On one side, a robot's arm joint is held by its reducer; on the other, this part carries the arm's cheek on a ball bearing and lets a 16 mm cable bundle through the axis. Counting inwards from the cheek's outer face, the cheek is 8 mm thick with a 65 mm hole and six M5 threads on a 78 mm circle, and the bearing, 60 × 78 × 10 mm, lies from 9.5 to 19.5 mm in the neighbouring link. The reducer alone fixes the joint sideways. Up to 4.8 kN acts across the bearing when the arm is driven against its stop. The space outside the cheek must stay sealed from splashes, and 600 parts are needed a year.

The cable way sets the size: a bore of 50 mm lets the bundle swing as the joint turns. Inside a 60 mm bearing that leaves a 5 mm wall. The body is loose in the cheek, so the flange holds the stub, and the load bends it there with 4.8 kN × 14.5 mm = 70 N m. That is only about 4 MPa at the flange, and less in the 5 mm wall, so 7075-T6 aluminium is ample and light. It is turned from bar and then drilled.

- The journal is 59.99 mm, so it slides into the bearing.
- The shoulder stops 0.5 mm short of the bearing. The stub can't push it sideways against the reducer.
- The body is 64.9 mm in a 65 mm hole, so the stub finds its place in the bearing before its screws are tightened.
- An O-ring groove, 2.2 mm wide and 1.15 mm deep, seals the body in the cheek. The six threads go through the cheek outside the O-ring, so the screws are set with thread locker, which seals them.
- The flange is 90 mm across and 5 mm thick, with six 5.5 mm holes. The bore's edges are chamfered for the cables.

The part in CadQuery (millimetres):

```python
"""Arm stub."""

import cadquery as cq

LEAD = 0.5  # lead-in chamfer of seats and spigots
SLIP = 0.1  # off the body's diameter, so that the stub finds its place before its screws are tightened
CLEAR = {3: 3.4, 4: 4.5, 5: 5.5, 6: 6.6}
DRUM_HALF = 65.5
GAP_HALF = 67
CHEEK = 75
ARM_BEARING = (60, 78, 10)

# Carries a joint's second bearing, and the harness through its bore.
body_l = CHEEK - DRUM_HALF - 0.5
od = 90
flange = 5
bore = 50
pcd = 78
count = 6
screw = 5

CORD_GROOVE = (2.2, 1.15)
CORD_Y = (CHEEK + GAP_HALF) / 2 + 0.5

# z = 0 lies on the cheek, and the journal looks down.
journal = ARM_BEARING[0] / 2 - 0.005
body = (65 - SLIP) / 2
end = -body_l - 0.5 - ARM_BEARING[2]
width, depth = CORD_GROOVE
groove_z = CORD_Y - CHEEK

profile = [
    (bore / 2, end + 1.5),
    (bore / 2 + 1.5, end),
    (journal - LEAD, end),
    (journal, end + LEAD),
    (journal, -body_l),
    (body - LEAD, -body_l),
    (body, -body_l + LEAD),
    # cord groove
    (body, groove_z - width / 2),
    (body - depth, groove_z - width / 2),
    (body - depth, groove_z + width / 2),
    (body, groove_z + width / 2),
    # flange
    (body, 0),
    (od / 2 - LEAD, 0),
    (od / 2, LEAD),
    (od / 2, flange - LEAD),
    (od / 2 - LEAD, flange),
    (bore / 2 + 2, flange),
    (bore / 2, flange - 2),
]

result = (
    cq.Workplane("XZ")
    .polyline(profile)
    .close()
    .revolve(360, (0, 0, 0), (0, 1, 0))
    # screw holes
    .faces(">Z")
    .workplane(origin=(0, 0, flange))
    .polarArray(pcd / 2, 0, 360, count)
    .hole(CLEAR[screw])
)
```
